A robot's scissor lift stands in a trough sunk into the roof cover. Design the trough's bottom, which also closes the gap that the trough leaves in the cover's rear.

Datum: robot centre, x rearward, z from the ground.
- The lift's flat base, 416 × 116, rests at z 211 on four M5 screws at x ±150, y ±42.
- Two side walls, 2 mm thick with inner faces 155 apart, will be joined to it.
- The cover is slotted 155 wide for the trough, from its front slope through its rear lip. In front this part butts against the slot's end, whose lower edge is at x -212.
- At the rear the cover's outer surface slopes from (147, 271) to (227.8, 200), then drops to z 181. This part continues it across the gap.
- An M4 thread in the hull's rear wall at y 0, z 187.5; allow for welded boxes that stray.
- Two M12 cable glands at (125, -14) and (199, -68); the first stands in a 22 mm opening in the lift's base.
- Load: about 105 N of lift and deck load, and 20 N m sideways on a slope.
- Rain must run out.
- 25 needed yearly.

The part is floor, rear slope and lip in one, so a single strip of 2 mm 5052-H32 with two bends does it. It needs no seam where floor meets slope, and rain runs off over the open rear end.

The sideways load is 20 N m / 84 mm = 240 N, shared by two of the lift's screws, which the sheet takes through 5.5 mm holes, 35 mm from the walls. The strip is 154.8 mm wide, leaving 0.1 mm a side in the cover's slot for welding.

Along the floor, ledges widen it to 167 mm. The side walls stand on these, and about 4 mm is left outside each wall for the weld. The ledges stop short of the slopes at both ends.

The rear lip's screw hole is 5.5 mm for an M4, so it finds its thread when the welded boxes stray. Gland holes are 12.2 mm. The floor is laser-cut, bent lip first, welded into the cover and powder coated with it.

The model, in FreeCAD:

```python
"""Trough floor. Its tail carries on the cover's rear slope and lip."""

import math

import FreeCAD as App
import Part
from FreeCAD import Vector

CLEAR = {3: 3.4, 4: 4.5, 5: 5.5, 8: 9}  # clearance holes, ISO 273 medium
SEAM = 0.2  # by which the strip is narrower than the cover's slot; half of it is left in front
HULL_L = 450
PANEL_HOLE = 12.2
COVER_T, COVER_PLAY, LIP, LIP_HOLE = 2, 0.8, 19, 5.5  # play and oversize holes take up what two welded and coated boxes stray
COVER_X = HULL_L / 2 + COVER_PLAY + COVER_T
TOP_Z, RIDGE_X, KNEE_Z = 271, (-63, 147), (205, 200)  # front, rear
ROOF = [(-COVER_X, KNEE_Z[0]), (RIDGE_X[0], TOP_Z), (RIDGE_X[1], TOP_Z), (COVER_X, KNEE_Z[1])]
TROUGH_W, TROUGH_Z = 155, 211
LIP_SCREW_DROP = 12.5  # only the rear screw at y 0 passes through this part
LEAD_GLAND = (125, -14)
LOOM_GLAND_X = 199
TRAY_W = 116
BASE_SCREWS = (300, 84)
SIDES = (-1, 1)


def corners(length, width):
    return [(i * length / 2, j * width / 2) for i in SIDES for j in SIDES]


def shifted(points, distance):
    """A polyline moved to its right, with mitred corners."""
    ways = [(Vector(*b) - Vector(*a)).normalize() for a, b in zip(points, points[1:])]
    normals = [Vector(w.y, -w.x, 0) for w in ways]
    pairs = zip(normals[:1] + normals, normals + normals[-1:])
    moved = [Vector(*p) + (a + b) * (distance / (1 + a.dot(b))) for p, (a, b) in zip(points, pairs)]
    return [(p.x, p.y) for p in moved]


def strip(points, t, width):
    """A sheet bent down to an inside radius of one thickness; the metal lies right of the points."""
    other = shifted(points, t)
    outline = [Vector(x, -width / 2, z) for x, z in points + other[::-1]]
    sheet = Part.Face(Part.makePolygon(outline + outline[:1])).extrude(Vector(0, width, 0))
    for inside_or_out, radius in ((other[1:-1], t), (points[1:-1], 2 * t)):
        bends = [Vector(x, 0, z) for x, z in inside_or_out]
        edges = [e for e in sheet.Edges if any(e.CenterOfMass.distanceToPoint(b) < 0.01 for b in bends)]
        sheet = sheet.makeFillet(radius, edges)
    return sheet


def bore(places, diameter, depth, way=Vector(0, 0, -1)):
    """Holes to cut from each place, the given way."""
    return [Part.makeCylinder(diameter / 2, depth, place, way) for place in places]


def roof_x(z, end, below=0):
    """Where the front (-1) or rear (1) slope, or a line so far under it, has the height z."""
    line = shifted(ROOF, below)
    a, b = line[:2] if end < 0 else line[2:]
    return a[0] + (z - a[1]) * (b[0] - a[0]) / (b[1] - a[1])


GLANDS = [Vector(*LEAD_GLAND, TROUGH_Z), Vector(LOOM_GLAND_X, -(TRAY_W + TROUGH_W) / 4, TROUGH_Z)]
LIFT_FEET = [Vector(x, y, TROUGH_Z) for x, y in corners(*BASE_SCREWS)]
LIP_SCREW = Vector(COVER_X, 0, KNEE_Z[1] - LIP_SCREW_DROP)

front_slope = math.atan2(TOP_Z - KNEE_Z[0], RIDGE_X[0] + COVER_X)
front = roof_x(TROUGH_Z, -1) + COVER_T * math.sin(front_slope) + SEAM / 2
section = [(front, TROUGH_Z), (roof_x(TROUGH_Z, 1), TROUGH_Z), ROOF[-1], (COVER_X, KNEE_Z[1] - LIP)]
floor = strip(section, COVER_T, TROUGH_W - SEAM)

# ledges that the walls stand on
length = -2 * (roof_x(TROUGH_Z, -1, COVER_T) + 1)
width = TROUGH_W + 6 * COVER_T
ledges = Part.makeBox(length, width, COVER_T, Vector(-length / 2, -width / 2, TROUGH_Z - COVER_T))
floor = floor.fuse(ledges).removeSplitter()

holes = bore(LIFT_FEET, CLEAR[5], COVER_T)
holes += bore(GLANDS, PANEL_HOLE, COVER_T)
holes += bore([LIP_SCREW], LIP_HOLE, COVER_T, Vector(-1, 0, 0))

result = floor.cut(holes)
Part.show(result)
```
